On its right side a robotic mower's blades run close to the body's edge. This part closes them in there, from below and from the side, yet must let grass in to be cut.

Datum: the cutter's axis, at the blades' underside; x forward, y left.
- Blades sweep a 110.4 mm radius. Their screw heads hang 2.7 mm below them, at 79 to 89 mm radius.
- It hangs from the flat underside of a plastic shield, 21 mm up, on 3.9 mm thread-forming screws at (-110, -68), (-43, -124.5), (15, -124.5), (70, -124.5) and (132, -68).
- The shield's own skirt takes over left of y = -62.
- The right drive wheel, whose inner face is at y = -81, reaches forward to x = -86. Stay within y = -135.
- The body's skirt hangs outside the part, at y = -149.
- Two screws of the body's shell, at (-47, -85) and (77, -85), must stay within a screwdriver's reach from below.

A root may push up with 60 N at (0, -100). No finger may pass through. The datum sits 45 mm above the ground at the middle cutting height and moves 15 mm up or down with the cutter. 20,000 a year.

The guard is a tray round the blades' right arc, moulded in PP-GF30, which is stiff and does not mind wet grass.

Its floor is 3 mm thick and lies 6.5 mm under the blades. The screw heads come closer, to 3.8 mm. Going lower would cost ground clearance: at the lowest cut the tray already runs about 20 mm above the ground. Whether 60 N closes that 3.8 mm has to be tested.

Grass enters through four slots, 7 mm wide and 12 mm apart, which run along the travel and up the front wall. The bars between them keep fingers out. Two shorter slots open the floor further back. The two slots at y = -85, one long and one short, also let a screwdriver through to the shell's screws.

The front wall leans forward by 26 mm over its height, so that it rides over a root instead of catching it. The rear corner is cut off at 45° to clear the wheel.

The walls are 2.5 mm thick and end in a flange of the same thickness with the five screw holes. Walls and slots are drafted along the cutter's axis, so everything forms without slides.

The part in build123d (millimetres):

```python
"""Edge guard. Shuts the blades in on the right, 6.5 mm under them. The grass passes through its slots, which no finger enters.
z = 0 is the ground at the middle cutting height; the brief's datum, the blades' underside, is at z = CUT_Z"""

import math
from build123d import *

THIN = 2.5
DRAFT = 0.018  # 1 degree, as a slope
FINE = 0.011  # 0.6 degrees, on ribs, bosses and bores
CUT_Z = 45
CLEAR = 4.4
SHIELD_R = 117
SHIELD_Z = 66
GUARD_OPEN, GUARD_Z, GUARD_FLOOR, GUARD_RAMP = -62, 35.5, 3, 26  # its inner edge lies 87 mm inside the body's skirt, beyond a finger's reach
GUARD_PLAN = [(-117, GUARD_OPEN, 0), (-117, -74, 5), (-93, -74, 3), (-51, -116, 3), (-51, -131, 6), (78, -131, 10), (147, GUARD_OPEN, 0)]
GUARD_SCREWS = [(-110, -68), (-43, -124.5), (15, -124.5), (70, -124.5), (132, -68)]
GUARD_SLOT, GUARD_SLOTS = 7, [(-109, 4), (-97, 14), (-85, 30), (-73, 46)]  # y, and where each ends behind the blades' front arc
GUARD_VENTS = [(-97, -42, -6), (-85, -53, -16)]  # y, from, to
SIDE = Plane(origin=(0, 0, 0), x_dir=(1, 0, 0), z_dir=(0, -1, 0))  # x, z


def outline(corners, inset=0.0, at=Plane.XY):
    """A polygon of corners (x, y, radius), moved inward by inset, as a face."""
    points = [Vector(c[0], c[1]) for c in corners]
    hand = math.copysign(1, sum(a.cross(b).Z for a, b in zip(points, points[1:] + points[:1])))
    turns = []
    for k, (p, c) in enumerate(zip(points, corners)):
        a, b = (p - points[k - 1]).normalized(), (points[(k + 1) % len(points)] - p).normalized()
        way = math.copysign(1, a.cross(b).Z)
        p = p + Vector(-a.Y - b.Y, a.X + b.X) * (hand * inset / (1 + a.dot(b)))
        if len(c) > 2 and c[2]:
            r, half = max(c[2] - way * hand * inset, 0.3), math.radians(a.get_angle(b)) / 2
            turns.append((p - a * (r * math.tan(half)), p + (b - a).normalized() * (r / math.cos(half) - r), p + b * (r * math.tan(half))))
        else:
            turns.append((p,))
    edges = []
    for turn, after in zip(turns, turns[1:] + turns[:1]):
        if len(turn) == 3:
            edges.append(Edge.make_three_point_arc(*turn))
        edges.append(Edge.make_line(turn[-1], after[0]))
    return Face(Wire(edges)).moved(at.location)


def oblong(length, width, radius, at=(0, 0)):
    return [(at[0] + i * length / 2, at[1] + j * width / 2, radius) for i, j in ((-1, -1), (1, -1), (1, 1), (-1, 1))]


def tiers(corners, *levels, at=Plane.XY):
    """The outline at each (height, inset): the sections of a drafted body."""
    return [outline(corners, inset, at.offset(z)) for z, inset in levels]


def block(corners, *levels, at=Plane.XY):
    return Solid.make_loft([f.outer_wire() for f in tiers(corners, *levels, at=at)], ruled=True)


def rib(corners, root, tip, at=Plane.XY, slope=FINE):
    """The outline at tip, growing by its draft toward root."""
    return block(corners, (root, -slope * abs(tip - root)), (tip, 0), at=at)


def section(corners):
    """Half a section (radius, z) of a round piece, to revolve about z."""
    return outline(corners, at=SIDE)


def turned(corners):
    return Solid.revolve(section(corners), 360, Axis.Z)


def peg(d, root, tip, slope=FINE):
    """A boss or core pin along z, d across at its tip."""
    return turned([(0, root), (d / 2 + slope * abs(tip - root), root), (d / 2, tip), (0, tip)])


def rod(d, z0, z1):
    return peg(d, z0, z1, 0)


def guard_form(t):
    """A tray round the blades' right arc, whose front wall leans forward as a ramp"""
    wires = []
    for z, drawn_in in ((GUARD_Z + GUARD_FLOOR, 1.5), (GUARD_Z + GUARD_FLOOR + 1.5, 0), (SHIELD_Z + 1, 0)) if t else ((GUARD_Z, 2.5), (GUARD_Z + 2.5, 0), (SHIELD_Z, 0)):
        r = SHIELD_R - t - drawn_in + DRAFT * (z - CUT_Z)
        rear = r * math.sqrt(2)
        front = rear - 0.25 * t + GUARD_RAMP * (z - GUARD_Z) / (SHIELD_Z - GUARD_Z)
        wires.append(outline([(-rear, 0, 0), (r - rear, -r, 12 - t), (front - r, -r, 12 - t), (front, 0, 0)], at=Plane.XY.offset(z)).outer_wire())
    return Solid.make_loft(wires, ruled=True)


with BuildPart() as guard:
    add(guard_form(0))
    extrude(outline(GUARD_PLAN, at=Plane.XY.offset(SHIELD_Z - THIN)), THIN, dir=(0, 0, 1))
    add(guard_form(THIN), mode=Mode.SUBTRACT)
    add(rib(oblong(400, 200, 0, (0, GUARD_OPEN + 100)), SHIELD_Z + 1, GUARD_Z - 1, slope=DRAFT), mode=Mode.SUBTRACT)
    ramp_top = (SHIELD_R - THIN) * math.sqrt(2) + GUARD_RAMP - 8
    for y, start, end in [(y, x, ramp_top + y) for y, x in GUARD_SLOTS] + GUARD_VENTS:
        add(rib(oblong(end - start, GUARD_SLOT, 3, ((start + end) / 2, y)), SHIELD_Z + 1, GUARD_Z - 1), mode=Mode.SUBTRACT)
    with Locations(*GUARD_SCREWS):
        add(rod(CLEAR, SHIELD_Z - THIN - 1, SHIELD_Z + 1), mode=Mode.SUBTRACT)

result = guard.part
```
